Under a drone, a flat equipment tray hangs from two carbon rails. Six of these fittings connect the two. They must slide along the rail during assembly and then lock.

- Rail: 10 mm outside diameter. Its axis is the datum.
- Tray: its top face lies 15 mm below the datum. An M3 screw comes up through it 8.5 mm outboard of the rail and reaches 4 mm above that face.
- The tray must come off without loosening the grip on the rail.
- Load: allow 10 N down on each, at 2 g.
- Only the outboard side and the top can be reached once the rail is in.
- Surroundings: outdoors, to 35 °C, with steady vibration from the rotors.
- 60 a year.

Gripping the rail and holding the tray have to be separate, so each gets its own M3 screw on one vertical line, 8.5 mm outboard. From above, a pinch screw closes a 1.2 mm slit on the rail. Its lock nut, which vibration will not loosen, slides into a slot from the outboard side. From below, the tray's screw enters a brass insert in the foot. The two never meet, so taking off the tray leaves the grip alone.

The ring is 15 mm outside, a wall of 2.5 mm, and 10 mm long, with a lead-in at both ends for sliding on. Below it the body runs straight down to a flat foot on the tray.

It is PETG, printed solid and lying flat. The layers follow the ring, so the pinch screw bends it along the strands, and no support is needed.

The model, in CadQuery:

```python
"""Rail clamp."""

import math

import cadquery as cq

TUBE10_D = 10
LEAD_IN = 0.5
SLIT = 1.2
RAIL_X = 30
RAIL_Z = 242
CLAMP_T, CLAMP_R, CLAMP_LUG, CLAMP_SCREW_X, CLAMP_NUT_Z = 10, 7.5, 5.5, 38.5, -3
TRAY_Z, TRAY_T = 225, 2
TRAY_TOP = TRAY_Z + TRAY_T


def nut_trap(plane, across_flats, way, depth):
    """A slot that a nut slides into from the side toward the angle way."""
    return (
        plane.transformed(rotate=(0, 0, way))
        .polygon(6, across_flats / math.cos(math.radians(30)))
        .extrude(depth)
        .moveTo(7, 0)
        .rect(14, across_flats)
        .extrude(depth)
    )


screw, foot = CLAMP_SCREW_X - RAIL_X, TRAY_TOP - RAIL_Z
clamp = (
    cq.Workplane("XZ")
    .circle(CLAMP_R)
    .extrude(CLAMP_T / 2, both=True)
    .polyline([(-3, foot), (screw + 4, foot), (screw + 4, CLAMP_LUG), (0, CLAMP_LUG), (-3, 0)])
    .close()
    .extrude(CLAMP_T / 2, both=True)
    .faces("<Y")
    .workplane(origin=(0, 0, 0))
    .hole(TUBE10_D)
    .edges(cq.selectors.RadiusNthSelector(0))
    .chamfer(LEAD_IN)
    .cut(cq.Workplane("XY").box(20, CLAMP_T, SLIT, centered=(False, True, True)))
    .faces("<Z")
    .workplane(origin=(screw, 0, foot))
    .cboreHole(3.4, 4, 5)
    .cut(nut_trap(cq.Workplane("XY", origin=(screw, 0, CLAMP_NUT_Z)), 5.7, 0, -4.3))
)

result = clamp
```
